Fingers must reach neither the shear knives nor the draw nip of a film slitter, so a fixed guard is wanted between two walls 1,500 mm apart, 60 a year. As y/z in mm, rearward and up from the floor below the winding shafts, 118 mm blades turn at 880/1,016, out to 630 mm from mid-web; hand levers at the walls sweep to y 1,048 and z 1,099; the film rises from 880/958 to 650/967; and a 125 mm nip roller, 1,330 mm long, closes at 626.2/1,028 on a 160 mm draw roller at 650/887, between levers 20 mm thick that begin 672 mm from mid-web. Under the film a fixed bar runs from wall to wall behind the draw roller, at y 734 to 749 and z 890 to 960. M6 wall threads lie at 796/990, 796/1,040 and 1,036/908, a trough below ends in a lip at z 957, where an 8 mm slot is allowed, and a hinged lid, 1,320 mm wide on top and 1,432 mm behind, rests at z 1,104 and gives access to the blades.

The guard has to close round moving levers, film and roller, yet open for setting the blades. One 2 mm DC01 sheet, laser-cut and folded, with two laser-cut cheeks welded on before it is powder-coated, does this without press tools.

Its back stands at y 1,052 and its roof at z 1,102 inside, 4 and 3 mm clear of the levers' sweep. The lower front edge is at z 965, which leaves the 8 mm slot above the trough's lip.

From there a floor runs forward over the film and rises by 4 mm, as the film does, so that the gap stays near 4 mm. It ends in an upright face at y 692, 3.3 mm off the closed nip roller. This face is 1,338 mm wide and so passes between the nip levers with 3 mm at each end. A 20 mm lip stiffens its top.

The face alone would leave the ends of the draw nip unsafe: 58 mm is open between each lever and the wall, and fingers could pass under the lever and round the end of the face into the nip. So a 2 mm cheek is welded on at each end, 667 to 669 mm from mid-web, which is 2 mm off the end of the nip roller and 3 mm off the lever. It runs from y 650 beside the nip roller back under the floor to y 731, 3 mm short of the bar that closes the way round its rear end. It reaches up to z 1,036, where the bend of the face's lip begins, and its lower edge stays 3 mm off the draw roller.

The opening is 1,304 mm wide in the roof and 1,416 mm in the back, so the lid overlaps it by 8 mm a side. Folded tabs take the wall screws.

The part in CadQuery (millimetres):

```python
"""Knife casing. Reaches from wall to wall above the web, from the nip roller to behind the knives; the hinged lid closes its opening.

x runs rearward from below the winding shafts and y up from the floor (the brief's y and z); z runs along the shafts from mid-web.
"""

import math
import cadquery as cq


def polar(r, angle, about=(0, 0)):
    return (about[0] + r * math.cos(math.radians(angle)), about[1] + r * math.sin(math.radians(angle)))


def heading(a, b):
    return math.degrees(math.atan2(b[1] - a[1], b[0] - a[0]))


def row_of(pitch, count, about=0):
    return [about + (k - (count - 1) / 2) * pitch for k in range(count)]


sides = (-1, 1)
sheet, bend_r = 2, 2
wall_in = 750
top = 1640
rear = 1060
arm_in = 672
nip_pivot_at = (750, 1040)
draw_at = (650, 887)
draw_d = 160
nip_bar_front = 734
knife_at = (880, 907)
knife_d = 102
blade_d = 118
overlap = 0.75
blade_at = (knife_at[0], knife_at[1] + (knife_d + blade_d) / 2 - overlap)
casing_front, casing_rear, casing_top, casing_half = 814, 1052, 1102, wall_in - bend_r - sheet - 1  # inside faces; knives, gears, handle and knobs all lie within
exit_slot, entry_slot = (957, 965), (891, 903)  # for the web: 8 high at 28 from the blades, and 12 high at 120 from the lower knives
nip_guard_y, nip_guard_half, casing_window = 692, arm_in - 3, (830, 652, 708)  # the opening: its front edge, and half its width in the roof and in the back
casing_path = [(nip_guard_y + 20, nip_pivot_at[1]), (nip_guard_y, nip_pivot_at[1]), (nip_guard_y, exit_slot[1] + 4), (casing_front, exit_slot[1]), (casing_front, casing_top),
               (casing_rear, casing_top), (casing_rear, entry_slot[0] + 2)]
apron_rear = casing_rear + sheet
cheek_gap, cheek_lap = 3, 1.5  # off the draw roller and the bar behind it; and how far a cheek is drawn into the sheet that it is welded to
cheek_front, cheek_rear, cheek_top = draw_at[0], nip_bar_front - cheek_gap, nip_pivot_at[1] - bend_r - sheet  # up to the bend of the face's lip
cheek_corners = [(cheek_front, cheek_top), (nip_guard_y + cheek_lap, cheek_top), (nip_guard_y + cheek_lap, exit_slot[1] + 4 + cheek_lap),
                 (cheek_rear, exit_slot[1] + 4), (cheek_rear, draw_at[1]), (cheek_front, draw_at[1])]
tab_reach, tab_hole, tab_margin = 32, 18, 15
casing_tabs = [((casing_front, 1015), row_of(50, 2)), ((apron_rear, casing_path[-1][1] + tab_margin), [0])]  # root, screws along it


def outline(*corners):
    """A polygon of corners (u, v) or (u, v, radius)."""
    points = [c[:2] for c in corners]
    sketch = cq.Sketch().polygon(points + points[:1])
    for u, v, r in [c for c in corners if len(c) == 3]:
        sketch = sketch.reset().vertices(cq.selectors.NearestToPointSelector((u, v, 0))).fillet(r)
    return sketch.reset()


def folded(*path, t=sheet):
    """The section of a bent sheet that lies to the left of the path."""
    ways = [heading(a, b) for a, b in zip(path, path[1:])]
    near, far = [path[0]], [polar(t, ways[0] + 90, path[0])]
    for corner, before, after in zip(path[1:], ways, ways[1:]):
        turn = (after - before + 180) % 360 - 180
        near.append((*corner, bend_r + t * (turn > 0)))
        far.append((*polar(t / math.cos(math.radians(turn / 2)), before + turn / 2 + 90, corner), bend_r + t * (turn < 0)))
    return outline(*near, path[-1], polar(t, ways[-1] + 90, path[-1]), *far[::-1])


def block(xs, ys, zs):
    size = [abs(b - a) for a, b in (xs, ys, zs)]
    return cq.Workplane("XY").box(*size, centered=False).translate((min(xs), min(ys), min(zs)))


edge, roof_half, back_half = casing_window
part = cq.Workplane("XY", origin=(0, 0, -casing_half)).placeSketch(folded(*casing_path)).extrude(2 * casing_half)

# The ends of the sheet that are folded against both walls
section = folded((-tab_reach, -wall_in), (0, -wall_in), (0, wall_in), (-tab_reach, wall_in))
for (x, y), row in casing_tabs:
    half = row[-1] + tab_margin
    tab = cq.Workplane("XZ", origin=(x, y + half, 0)).placeSketch(section).extrude(2 * half)
    holes = (
        cq.Workplane("XY", origin=(0, 0, -wall_in))
        .pushPoints([(x - tab_hole, y + v) for v in row])
        .circle(6.6 / 2)
        .extrude(2 * wall_in)
    )
    part = part.union(tab).cut(holes)

part = part.cut(block((edge, rear), (0, top), (-roof_half, roof_half)))
part = part.cut(block((casing_rear - 2 * bend_r, rear), (0, top), (-back_half, back_half)))
for side in sides:
    part = part.cut(block((0, nip_guard_y + 8), (0, top), (side * nip_guard_half, side * wall_in)))
    part = part.cut(block((0, nip_pivot_at[0]), (blade_at[1], top), (side * nip_guard_half, side * wall_in)))

# The cheeks that are welded on to close the ends of the draw nip
draw_space = cq.Workplane("XY", origin=(*draw_at, -wall_in)).circle(draw_d / 2 + cheek_gap).extrude(2 * wall_in)
for side in sides:
    cheek = cq.Workplane("XY", origin=(0, 0, side * (nip_guard_half - sheet / 2) - sheet / 2)).placeSketch(outline(*cheek_corners)).extrude(sheet)
    part = part.union(cheek.cut(draw_space))

result = part
```
